This piece joins a front castor of a 300 kg indoor carrier to the frame; 1,000 are needed a year. Take as datum the castor's swivel axis at the top of its mounting plate, which is 85 mm wide and 100 mm long, with four M8 screws from below at 60 mm across and 80 mm lengthwise. A 30 mm square post stands above on the same axis, and its closed tube must breathe through this piece. The floor plate's front edge is 97 mm behind the axis, its top 73 mm below the datum. The castor carries up to 1,470 N, its wheel contact 38 mm off the axis in any direction, and the swivelling wheel sweeps a radius of 89 mm.

The seat has to tie three things together: castor, post and a floor plate 73 mm lower. One bent strip of 4 mm S355, 90 mm wide, does it: a level top on the castor, and a web down to the floor plate. The web's front face is 97 mm behind the axis, 8 mm clear of the wheel's sweep.

The post takes the vertical load directly. The offset wheel adds 1,470 × 0.038 = 56 N m. Across the 80 mm bolt pitch that is 698 N a row, 25 mm from the post's face: 17.5 N m, or about 73 MPa over the full width.

The four 10.5 mm holes centre the collars of M8 weld nuts, so a castor is changed from below with one key. A 6 mm hole on the axis vents the post. The web has a 46 × 30 mm slot, and the nose has 8 mm corners.

The model, in build123d:

```python
"""Castor seat."""

import functools
import math
from build123d import *

FLOOR_Z, FLOOR_T = 52, 3
FLOOR_HALF_L = 184
CASTOR_Y = 281
CASTOR_H = 128
CASTOR_HOLES = (80, 60)
CASTOR_BOLTS = CASTOR_HOLES[::-1]  # the plates lie lengthwise
WELD_NUT_COLLAR = (10.5, 0.9)
SEAT_T, SEAT_W, SEAT_NOSE = 4, 90, 55
FLOOR_TOP = FLOOR_Z + FLOOR_T
once = functools.cache


def run(corners, shift=0, closed=False):
    """Lines and arcs through corners (x, y) or (x, y, radius), moved to the left by shift."""
    points, ends, arcs = [Vector(*c[:2]) for c in corners], [], []
    for k, p in enumerate(points):
        a, b = (p - points[k - 1]).normalized(), (points[(k + 1) % len(points)] - p).normalized()
        if not closed:
            a, b = (b, b) if k == 0 else (a, a) if k == len(points) - 1 else (a, b)
        turn, left = math.atan2(a.cross(b).Z, a.dot(b)), Vector(-a.Y - b.Y, a.X + b.X)
        p += left * (shift / (1 + a.dot(b)))
        radius = corners[k][2] - math.copysign(1, turn) * shift if len(corners[k]) > 2 else 0
        reach = radius * math.tan(abs(turn) / 2)
        ends.append((p - a * reach, p + b * reach))
        arcs.append([Edge.make_tangent_arc(ends[k][0], a, ends[k][1])] if reach > 1e-6 else [])
    edges = []
    for k in range(len(points) - (not closed)):
        edges += arcs[k] + [Edge.make_line(ends[k][1], ends[(k + 1) % len(points)][0])]
    return edges


def fold(corners, t):
    """The section of a bent sheet that lies t to the left of the corners. A bend without a radius has t inside."""
    corners = list(corners)
    for k in range(1, len(corners) - 1):
        if len(corners[k]) == 2:
            a, p, b = (Vector(*c[:2]) for c in corners[k - 1:k + 2])
            corners[k] = (*corners[k], 2 * t if (p - a).cross(b - p).Z > 0 else t)
    near, far = run(corners), run(corners, t)
    return Face(Wire([*near, Edge.make_line(near[-1] @ 1, far[-1] @ 1), *far, Edge.make_line(far[0] @ 0, near[0] @ 0)]))


@once
def make_castor_seat():
    web = CASTOR_Y - FLOOR_HALF_L + SEAT_T
    with BuildPart() as seat:
        with BuildSketch(Plane.YZ):
            add(fold([(web, FLOOR_TOP - CASTOR_H), (web, SEAT_T), (-SEAT_NOSE, SEAT_T)], SEAT_T))
        extrude(amount=SEAT_W / 2, both=True)
        fillet(seat.edges().filter_by(Axis.Z).group_by(Axis.Y)[0], 8)
        with GridLocations(*CASTOR_BOLTS, 2, 2):
            Hole(WELD_NUT_COLLAR[0] / 2)
        Hole(3)  # vents the post
        with BuildSketch(Plane.XZ):
            with Locations((0, (FLOOR_TOP - CASTOR_H) / 2 - 2)):
                SlotOverall(SEAT_W - 44, 30)
        extrude(amount=-2 * web, mode=Mode.SUBTRACT)
    return seat.part


result = make_castor_seat()
```
